- Seals the floor plate of a robot's foot against dust and splashed oil or water. One per robot, 1,500 a year.
- Datum: the foot's vertical axis; front is −y, angles from +x.
- Above it: a flat ledge round a 78 bore, broken in front by the way to the connectors, which is 55.9 wide there.
- Below it: the floor plate, 105.6 across, notched 12.4 wide round four feet on a 96 circle at −25, 60, 120 and 205°, and cut straight at y −44.1.
- Five steel washers, 9 across and 0.8 thick, sit between plate and ledge on a 94 circle at 25, 90, 155, 222 and 318°. The screws are drawn up hard on them.
- In front, at y −44.1, a vertical rubber seal with a 54 wide opening closes the connector panel. The two seals must meet without a leak path.

The washers set the gap at 0.8 mm, so I use 1 mm sheet: a squeeze of 20%, the same however hard the screws are tightened. NBR stands the oil. The piece is flat, so it is cut from sheet by laser.

Outside, it follows the floor plate and its notches. Inside, it stops at the 78 bore, to leave the boards' way free. Five 9 mm holes fit round the washers, which keeps 1.3 mm of rubber outside them.

A closed ring would cross the connector opening. I leave the front open over 54 mm instead, and the two ends butt against the panel's seal beside its opening, each over only 2 mm. The ledge starts 0.9 mm further out than the rubber, so only the outer 1.1 mm of each end is squeezed. Each end therefore needs a dab of neutral-cure silicone sealant just before the panel's seal goes on; the common kind gives off acetic acid, which corrodes the boards. Those butt joints are the places to watch in a spray test.

The model, in build123d:

```python
"""Bottom gasket."""

from functools import cache
from build123d import *

GASKET_SQUEEZED = 0.4
BASE_BORE = 78
BOLT_CIRCLE = 96
BOLT_ANGLES = (-25, 60, 120, 205)
PANEL = 2
PANEL_Y = -46.5
FRONT, PANEL_WINDOW = PANEL_Y + PANEL + GASKET_SQUEEZED, 54  # the panel's seat; the opening in its gasket
BOTTOM_RECESS = 106
BOTTOM_PLAY = 0.4
BOTTOM_CIRCLE = 94
BOTTOM_ANGLES = (25, 90, 155, 222, 318)
BOTTOM_GASKET, FOOT, FOOT_BLEND = 1, 12, 6.5  # a solid foot stands under each bolt
STOP_WASHER = (3.2, 9, 0.8)


def on_circle(d, z, angles, down=False):
    """Places on a bolt circle, looking up, or down."""
    return [Rot(0, 0, a) * Pos(d / 2, 0, z) * Rot(180 * down, 0, 0) for a in angles]


def recess_sketch(play=0.0):
    """The bottom plate's recess, round the four feet."""
    with BuildSketch() as sketch:
        Circle((BOTTOM_RECESS - play) / 2)
        with Locations(on_circle(BOLT_CIRCLE, 0, BOLT_ANGLES)):
            Circle((FOOT + play) / 2, mode=Mode.SUBTRACT)
        fillet([corner for corner in sketch.vertices() if abs(corner.Y) > 1], FOOT_BLEND - play / 2)
    return sketch.sketch


def bottom_sketch():
    """The bottom plate's outline; its front edge bears on the panel's gasket."""
    return recess_sketch(BOTTOM_PLAY) - Pos(0, FRONT) * Rectangle(BOTTOM_RECESS, 20, align=(Align.CENTER, Align.MAX))


@cache
def make_bottom_gasket():
    """Open toward the panel, where its two ends butt on the panel's gasket and close the round."""
    outline = bottom_sketch()
    with BuildPart() as part:
        with BuildSketch():
            add(outline)
            Circle(BASE_BORE / 2, mode=Mode.SUBTRACT)
            Rectangle(PANEL_WINDOW, BOTTOM_RECESS, align=(Align.CENTER, Align.MAX), mode=Mode.SUBTRACT)
            with Locations(on_circle(BOTTOM_CIRCLE, 0, BOTTOM_ANGLES)):
                Circle(STOP_WASHER[1] / 2, mode=Mode.SUBTRACT)
        extrude(amount=BOTTOM_GASKET)
    return part.part


result = make_bottom_gasket()
```
